- One of three equal segments that stand end to end and push table tennis balls along a straight channel, one ball for each turn.
- Balls: 40 mm, 2.7 g. The channel's axis runs parallel to the shaft, 31 mm above it.
- Shaft: 10 mm hexagon, with 132 mm of length for the three segments together.
- Housing: a round trough of 47 mm diameter about the shaft, open to the channel above.
- Speed up to 100 rpm. In a jam the motor gives 0.9 N m before it is cut off, and one ball may take all the thrust.
- Dry running, indoors; must not mark the balls.
- 9,000 a year.

Three segments in 132 mm means 44 mm each, and with one turn on each the lead is 44 mm, 4 mm more than a ball. One turn is also what a simple mould can release: the halves pull along the axis and part on the helix in the middle of the flight. A second turn would be undercut by the first. Acetal slides dry on celluloid-like balls and on the housing.

The flight is 44 mm across, 1.5 mm clear of the trough, and reaches 11 mm up past the lowest point of a ball on the channel's axis. The hub is 17 mm at the flight, 2.5 mm under such a ball. It catches a ball that sinks, and tapers away from the flight for release.

A jam gives 2π x 0.9 / 0.044 = 129 N near the crest. On a 13.5 mm high flight, 3 mm thick at the foot and spread over some 27 mm, that would be about 43 MPa. At a segment's two ends, however, the flight stops, and the load spreads to one side only, over some 13.5 mm. That would give 86 MPa, past acetal's yield of about 65 MPa, and a jam there could break the flight. The foot is therefore 4.5 mm thick, which brings the ends down to 38 MPa there, and the rest to 19 MPa. The crest is 3.5 mm thick: halfway up, the load has spread over only half that width, and a flight that thins to 2.4 mm would still see 65 MPa. With 3.5 mm it sees 48 MPa, and close under the crest up to 63 MPa: just short of yield, but brief. The 40.5 mm left between crests still takes a ball. The flight's ends stand up to 1.9 mm out past the segment's faces. That leaves 0.3 mm to the housing's end wall, and the balls' thrust pushes the screw away from it. The root is rounded with 1.25 mm. The hexagon bore is 10.1 mm in the middle, where two core pins meet, and opens toward both ends.

The model, in CadQuery:

```python
"""Feed screw. One turn of the screw, which moves one ball; three stand end to end on the shaft. The hub's draft falls away from the flight."""

from math import atan2, cos, degrees, radians, sin, sqrt, tan
import cadquery as cq

FINE_DRAFT = 0.6
FINE_SHUT_OFF = 3
WALL = 2.5
INSIDE_R = WALL / 2
SCREW_LEAD = 44
SCREW_ROOT_D = 17
SCREW_D = 44
FLIGHT_T = (4.5, 3.5)  # foot and crest; at the flight's free ends a jam's load spreads to one side only
SHAFT_HEX = 10


def polar(r, angle, about=(0, 0)):
    return about[0] + r * cos(radians(angle)), about[1] + r * sin(radians(angle))


def helical_turn(profile):
    """A wire in the XZ plane swept once round the feed screw's right-handed helix. Both ends lie in one leaning plane, on which the mould shuts."""
    def sweep_between(start, end):
        path = cq.Wire.makeHelix(SCREW_LEAD, SCREW_LEAD * (end - start) / 360, SCREW_ROOT_D / 2)
        solid = cq.Solid.sweep(profile, [], path, True, True, transitionMode="transformed")
        place = cq.Location((0, 0, SCREW_LEAD * start / 360), (0, 0, 1), start)
        return cq.Workplane(obj=solid.moved(place))

    ends = cq.Plane((0, 0, SCREW_LEAD / 2), (1, 0, 0), (0, *polar(1, FINE_SHUT_OFF)))
    beyond = cq.Workplane(ends).rect(8 * SCREW_LEAD, 8 * SCREW_LEAD).extrude(4 * SCREW_LEAD)
    first = sweep_between(-45, 90).intersect(beyond, clean=False)
    middle = sweep_between(90, 270)
    last = sweep_between(270, 405).cut(beyond, clean=False)
    return cq.Workplane(obj=last.val().fuse(first.val(), middle.val(), tol=1e-4).clean())


def hexagon_d(flats):
    """Diameter over the corners."""
    return 2 * flats / sqrt(3)


root, r, (foot, crest), reach = SCREW_ROOT_D / 2, SCREW_D / 2, FLIGHT_T, SCREW_LEAD + 1
low = root - reach * tan(radians(FINE_DRAFT))

# The rounded corner between hub and flight
corner = (root, foot / 2)
hub_angle = degrees(atan2(reach - foot / 2, low - root))
flank_angle = degrees(atan2((crest - foot) / 2, r - root))
half = radians(hub_angle - flank_angle) / 2
on_hub = polar(INSIDE_R / tan(half), hub_angle, corner)
middle = polar(INSIDE_R / sin(half) - INSIDE_R, (hub_angle + flank_angle) / 2, corner)
on_flank = polar(INSIDE_R / tan(half), flank_angle, corner)

profile = (
    cq.Workplane("XZ")
    .moveTo(root - 2, reach)
    .lineTo(low, reach)
    .lineTo(*on_hub)
    .threePointArc(middle, on_flank)
    .lineTo(r, crest / 2)
    .lineTo(r, -crest / 2)
    .lineTo(on_flank[0], -on_flank[1])
    .threePointArc((middle[0], -middle[1]), (on_hub[0], -on_hub[1]))
    .lineTo(low, -reach)
    .lineTo(root - 2, -reach)
    .close()
    .val()
)
turn = helical_turn(profile)

for start, length in ((0, -2 * reach), (SCREW_LEAD, 2 * reach)):
    turn = turn.cut(cq.Workplane("XY", origin=(0, 0, start)).circle(root + 0.1).extrude(length))
turn = turn.union(cq.Workplane("XY").circle(low - 0.5).extrude(SCREW_LEAD))

flats = SHAFT_HEX + 0.1
end_flats = flats + SCREW_LEAD * tan(radians(FINE_DRAFT))
for depth in (-SCREW_LEAD / 2, SCREW_LEAD / 2):
    turn = turn.cut(
        cq.Workplane("XY", origin=(0, 0, SCREW_LEAD / 2))
        .polygon(6, hexagon_d(flats))
        .workplane(offset=depth)
        .polygon(6, hexagon_d(end_flats))
        .loft()
    )

result = turn
```
